Most of a pallet wrapper's control gear stands upright on one part under its hood. It stands on a steel deck with M6 threads at 0 and ±220 mm across, and its units face forward. There are nine, 2.5 kg in all, each with an M4 hole at both ends: 170 x 115 mm (holes 158 apart), 120 x 80 (108), 110 x 60 (98), 110 x 40 (98), 100 x 45 (88), 90 x 55 (78), 90 x 38 (78), 70 x 45 (58) and 70 x 36 (58). A 130 x 90 mm circuit board needs six M3 threads: four at its corners, 120 x 80 apart, and two 26 mm above and below its centre. A 10 mm cable bundle climbs 115 mm right of the middle and needs two M4 clips. Battery terminals ahead reach 67 mm above the deck. The covers leave 560 mm in width and 400 mm in height. Allow for 3 g shocks; 300 a year.

Ten units with screws from the front, and no access behind once installed, call for threads in the plate itself. In 4 mm steel an M4 has more than five turns, so no nuts are needed.

The plate is S235, laser-cut, folded once to an L and tapped. It is 520 mm wide and 353 mm high, which takes all units side by side with room for their leads. The lowest one starts 83 mm above the deck, clear of the battery terminals. Larger units sit above, and the board in the middle below them.

The 38 mm foot turns backward, so that its three screws can be reached from above, behind the units. Under 3 g, 2.6 kg of units at about 230 mm height and the plate's own 5.8 kg at 177 mm bend the fold with 48 N m. Over its full width that would be 35 MPa, but only three screws hold the foot, 16 mm behind the bend. Each takes 16 N m, with a pull of 1 kN; on a strip some 42 mm wide that is about 140 MPa. S235 yields at 235 MPa, so the plate needs no stays.

CAD program (CadQuery, mm):

```python
"""Electrical plate. The origin lies on the floor, 287 below the deck's top; -x is forward, +y is right, and the plate's front face lies at x = -192."""

import cadquery as cq

DECK_Z = 279
DECK_T = 8
DECK_TOP = DECK_Z + DECK_T
PLATE_X, PLATE_T, PLATE_HALF, PLATE_TOP, PLATE_SCREW_X, PLATE_SCREW_Y = -192, 4, 260, 640, -168, (-220, 0, 220)
GEAR = {
    "traction": ((-150, 565), (170, 115, 55)),
    "lift": ((30, 580), (120, 80, 40)),
    "relay": ((135, 575), (45, 100, 90)),
    "beeper": ((210, 580), (70, 45, 30)),
    "contactor": ((-215, 425), (55, 90, 60)),
    "fuse": ((-150, 425), (40, 110, 35)),
    "plug": ((-90, 425), (38, 90, 20)),
    "terminals": ((190, 430), (110, 60, 45)),
    "lift contactor": ((215, 505), (70, 36, 40)),
}
BOARD_AT = (35, 440)
BOARD = (130, 90, 1.6)
BOARD_INSET = 5
BOARD_PROP = 26
P_CLIP = (10, 1.2, 8.5)  # a cable clip's width and band, and its screw's distance from the cable
BUNDLE_D = 10
BUNDLE_Y = 115
BUNDLE_CLIP_Z = (372, 472)
CLEAR = {3: 3.4, 4: 4.5, 5: 5.5, 6: 6.6, 8: 9, 10: 11, 12: 13.5}
SIDES = (-1, 1)


def clip_reach(d):
    return d / 2 + P_CLIP[2]


def gear_screws(name):
    (y, z), (wide, high, _) = GEAR[name]
    return [(y + end * (wide / 2 - 6), z) if wide > high else (y, z + end * (high / 2 - 6)) for end in SIDES]


BOARD_HOLES = [(u * (BOARD[0] / 2 - BOARD_INSET), v * (BOARD[1] / 2 - BOARD_INSET)) for u in SIDES for v in SIDES] + [(0, v * BOARD_PROP) for v in SIDES]
# The M4 threads under the bundle's clips
PLATE_BUNDLE_CLIPS = [(BUNDLE_Y + side * clip_reach(BUNDLE_D), z) for z, side in zip(BUNDLE_CLIP_Z, SIDES)]

FRONT = cq.Workplane("YZ", origin=(PLATE_X, 0, 0))  # sketches in (y, z)
FOOT = cq.Workplane("XY", origin=(0, 0, DECK_TOP))

plate = (
    cq.Workplane("XZ")
    .moveTo(PLATE_X, PLATE_TOP)
    .lineTo(PLATE_X, DECK_TOP + 2 * PLATE_T)
    .tangentArcPoint((2 * PLATE_T, -2 * PLATE_T))
    .lineTo(PLATE_SCREW_X + 14, DECK_TOP)
    .lineTo(PLATE_SCREW_X + 14, DECK_TOP + PLATE_T)
    .lineTo(PLATE_X + 2 * PLATE_T, DECK_TOP + PLATE_T)
    .tangentArcPoint((-PLATE_T, PLATE_T))
    .lineTo(PLATE_X + PLATE_T, PLATE_TOP)
    .close()
    .extrude(PLATE_HALF, both=True)
)
plate = (
    plate.copyWorkplane(FRONT)
    .pushPoints([point for name in GEAR for point in gear_screws(name)] + PLATE_BUNDLE_CLIPS)
    .circle(4 / 2)
    .cutBlind(PLATE_T)
    .copyWorkplane(FRONT)
    .pushPoints([(BOARD_AT[0] + u, BOARD_AT[1] + v) for u, v in BOARD_HOLES])
    .circle(3 / 2)
    .cutBlind(PLATE_T)
    .copyWorkplane(FOOT)
    .pushPoints([(PLATE_SCREW_X, y) for y in PLATE_SCREW_Y])
    .circle(CLEAR[6] / 2)
    .cutBlind(PLATE_T)
)

result = plate
```
